This part forms the front and side walls of a reception robot's pedestal, indoors, 50 a year. Heights are from the floor, other sizes from the shoulder line, front negative. It stands on a base plate at 26 mm with M6 threads at x ±208, y -165 and 120, and carries a top 464 mm wide, whose underside is level at 898 mm and falls 25° from y -91.5 to 842 mm at the front, y -212. A rear panel and a door, 440 mm wide, close the back at y 172, with fixings at x ±211 and heights of 60, 330, 598, 640 and 876 mm; a tray 368 mm wide must enter there first. Each side takes a lifting handle, pocket 213.5 x 47.5 mm, studs at ±114 and ±20 mm, centred at y 15, height 778 mm, carrying 240 N. A 3.5 mm lead leaves in front at 821 mm.

Three walls and two rear flanges can be one blank of 1.5 mm DC01, laser-cut and bent, so no upright seam has to be welded and ground. The ends are bent first and the work goes toward the middle. The corners have a 10 mm outer radius.

The rear flanges are 30 mm wide. They leave 404 mm open for the 368 mm tray and take six clinch nuts and four studs for panel and door. At the foot, 40 mm soles turn inward onto the base; slots at their ends free the bend from the corners. Their holes are 8 mm for M6, which allows for distortion from welding the top on.

Each handle's pocket bears on the edge of a 214 x 48 mm cut-out: 240 N over 213 x 1.5 mm is under 1 MPa. A 16 mm hole takes a snap bush for the front lead. Powder coat follows the welding.

The upper edge is level at 842 mm along the front wall, where the laser cuts it square, and climbs round each front corner to 847 mm at y -201, where it joins the top's 25° slope. If it ran level round the corners, it would leave a gap of up to 5 mm under the top, too wide to weld cleanly in 1.5 mm sheet. The climb starts 1.6 mm behind the front face, so the gap is at most 1.6 x tan 25° = 0.75 mm, half the sheet's thickness, which filler wire closes.

The part in CadQuery (millimetres):

```python
"""Pedestal body."""

import math
import cadquery as cq

CLEAR = {2.5: 2.9, 3: 3.4, 4: 4.5, 6: 6.6}
CLINCH_HOLE = 5.4
SMALL_BUSH_HOLE = 16
DESK = 900
BOX_HALF, BOX_REAR, BOX_R = 232, 172, 10
BOX_FRONT, BOX_T, TOP_T = -212, 1.5, 2
RETURN_X, SOLE_X, SOLE_Y = 202, 192, (-190, 150)  # flanges at the back and on the base
FOOT_H = 20
BASE_T = 6
BASE_TOP = FOOT_H + BASE_T
BASE_BOLTS, SOLE_HOLE = [(x, y) for x in (-208, 208) for y in (-165, 120)], 8
GRIP_AT = (15, 778)
GRIP_CUT = (214, 48)
GRIP_STUDS = [(u, v) for u in (-114, 114) for v in (-20, 20)]
PANEL_SCREW_X = 211
PANEL_STUDS, PANEL_SCREWS = ([(s * PANEL_SCREW_X, z) for s in (-1, 1)] for z in (640, 876))  # the studs, and a lip on the top over its upper edge, hold the rear panel while it is screwed on
DOOR_STUDS, DOOR_SCREWS = ([(s * PANEL_SCREW_X, z) for s in (-1, 1) for z in rows] for rows in ([598], [60, 330]))
SCREEN_EDGE, SCREEN_TILT = (-110, DESK + 28), 25
SCREEN = (532, 324, 30)
BRACKET_T = 3
STOP_LEAD = 54
BEND_R = 2


def across(y):
    """The plane of (x, z) at y; it extrudes toward the front."""
    return cq.Workplane("XZ", origin=(0, y, 0))


def slope_z(y, under):
    """The height at y of the plane that lies so far under the screen's glass."""
    tilt = math.radians(SCREEN_TILT)
    return SCREEN_EDGE[1] + (y - SCREEN_EDGE[0]) * math.tan(tilt) - under / math.cos(tilt)


def slope_y(z, under):
    return SCREEN_EDGE[0] + (z - slope_z(SCREEN_EDGE[0], under)) / math.tan(math.radians(SCREEN_TILT))


under, top, knee = SCREEN[2] + BRACKET_T + TOP_T, DESK - TOP_T, BOX_FRONT + BOX_R + 1
low, brow = BASE_TOP + 2, slope_z(BOX_FRONT, under)

# the wrapped sheet, open at the back between its return flanges
body = (
    cq.Workplane("XY", origin=(0, (BOX_FRONT + BOX_REAR) / 2, low))
    .rect(2 * BOX_HALF, BOX_REAR - BOX_FRONT)
    .extrude(top - low)
    .edges("|Z")
    .fillet(BOX_R)
    .faces("|Z")
    .shell(-BOX_T)
)
opening = (
    cq.Workplane("XY", origin=(0, BOX_REAR, low))
    .rect(2 * RETURN_X, 4 * BOX_T)
    .extrude(top - low)
)
body = body.cut(opening)

# the upper edge is level along the front wall, and climbs to the top's slope round the corners
above = (
    cq.Workplane("YZ")
    .polyline([
        (BOX_FRONT - 5, brow),
        (BOX_FRONT + BOX_T + 0.1, brow),
        (knee, slope_z(knee, under)),
        (slope_y(top, under), top),
        (0, top),
        (0, DESK),
        (BOX_FRONT - 5, DESK),
    ])
    .close()
    .extrude(300, both=True)
    .edges(cq.selectors.NearestToPointSelector((0, slope_y(top, under), top)))
    .fillet(BOX_R - TOP_T)
)
body = body.cut(above)

# soles on the base plate, with reliefs at their ends
reliefs = (
    cq.Workplane("YZ", origin=(0, sum(SOLE_Y) / 2, low))
    .rect(SOLE_Y[1] - SOLE_Y[0] + 6, 12)
    .extrude(300, both=True)
    .edges("|X")
    .fillet(1.4)
)
bend = BEND_R + BOX_T
sole = (
    across(SOLE_Y[1])
    .moveTo(SOLE_X, BASE_TOP)
    .lineTo(BOX_HALF - bend, BASE_TOP)
    .tangentArcPoint((BOX_HALF, BASE_TOP + bend), relative=False)
    .lineTo(BOX_HALF, BASE_TOP + 20)
    .lineTo(BOX_HALF - BOX_T, BASE_TOP + 20)
    .lineTo(BOX_HALF - BOX_T, BASE_TOP + bend)
    .tangentArcPoint((BOX_HALF - bend, BASE_TOP + BOX_T), relative=False)
    .lineTo(SOLE_X, BASE_TOP + BOX_T)
    .close()
    .extrude(SOLE_Y[1] - SOLE_Y[0])
)
body = body.cut(reliefs).union(sole).union(sole.mirror("YZ"))

bolt_holes = (
    cq.Workplane("XY", origin=(0, 0, BASE_TOP))
    .pushPoints(BASE_BOLTS)
    .circle(SOLE_HOLE / 2)
    .extrude(BOX_T)
)
grip_holes = (
    cq.Workplane("YZ", origin=(0, *GRIP_AT))
    .placeSketch(
        cq.Sketch()
        .rect(*GRIP_CUT)
        .vertices()
        .fillet(4)
        .reset()
        .push(GRIP_STUDS)
        .circle(CLEAR[4] / 2)
    )
    .extrude(300, both=True)
)
stop_hole = (
    across(BOX_FRONT)
    .center(0, slope_z(BOX_FRONT, STOP_LEAD))
    .circle(SMALL_BUSH_HOLE / 2)
    .extrude(-BOX_T)
)
screw_holes = across(BOX_REAR).pushPoints(PANEL_SCREWS + DOOR_SCREWS).circle(CLINCH_HOLE / 2).extrude(BOX_T)
stud_holes = across(BOX_REAR).pushPoints(PANEL_STUDS + DOOR_STUDS).circle(4 / 2).extrude(BOX_T)

result = body.cut(bolt_holes).cut(grip_holes).cut(stop_hole).cut(screw_holes).cut(stud_holes)
```
